The innermost tube of a telescopic lift rests on a ball nut through this plate. The datum is the screw's axis; x points forward.

Above is the tube: 120 mm square outside, 5 mm walls, corners cut by 10, with M10 threads in its foot at (±49, ±49). Below is the nut's flange, 112 across, with 6.6 mm holes on a 99 circle at 90, 180 and 270° from the front. The nut's barrel, 68 across, rises through the plate. The screw arrives assembled and stands some 0.7 m above the nut, so the plate should go on from the side.

The next tube leaves a 130 mm square to move in, with its corners cut by 17. The load is 4 kN downward, 8 kN at peak. Grease, a little dust. 20 a year.

The weight presses the tube onto the plate and the plate onto the nut's flange, so the screws only hold things together. The tube's walls stand almost over the flange's edge, which keeps bending small. 15 mm of 6061 is stiff enough and gives the M6 screws 2.5 diameters of thread.

The plate is a 119 mm square with corners cut by 9, just inside the tube's outline. A 68.3 mm bore fits round the barrel and runs out to the front edge at full width. The plate then slides on from the side, with no lifting over the screw. The nut has no hole on that side, so nothing is lost.

Four 11 mm holes take the tube's M10 screws. Their heads clear the nut's flange by 5 mm. It is laser-cut, drilled and tapped, and stays bare.

CAD program (OpenSCAD, mm):

```openscad
// Nut plate 3.
// Closes the foot of a moving stage and carries its ball nut.

$fn = 96;

clear_m10 = 11;  // ISO 273 medium

// Stage
side = 120;
stage_chamfer = 10;
port = 49;  // from the axis, both ways

nut_plate_t = 15;
screw_d = 46;
nut_d = screw_d + 22;
nut_pcd = 99;  // Pitch circle of the screws in the nut's flange.
nut_screw_d = 6;

plate_side = side - 1;
plate_chamfer = stage_chamfer - 1;
nut_opening = nut_d + 0.3;
eps = 0.01;

module chamfered_square(size, leg) {
    hull() {
        square([size, size - 2 * leg], center = true);
        square([size - 2 * leg, size], center = true);
    }
}

// Round seat for the nut, open towards +x
module nut_slot() {
    circle(d = nut_opening);
    translate([0, -nut_opening / 2])
        square([plate_side / 2 + eps, nut_opening]);
}

module port_holes() {
    for (x = [-port, port], y = [-port, port])
        translate([x, y])
            circle(d = clear_m10);
}

module nut_screw_holes() {
    for (a = [90, 180, 270])
        rotate(a)
            translate([nut_pcd / 2, 0])
                circle(d = nut_screw_d);
}

module nut_plate() {
    linear_extrude(height = nut_plate_t)
        difference() {
            chamfered_square(plate_side, plate_chamfer);
            nut_slot();
            port_holes();
            nut_screw_holes();
        }
}

nut_plate();
```
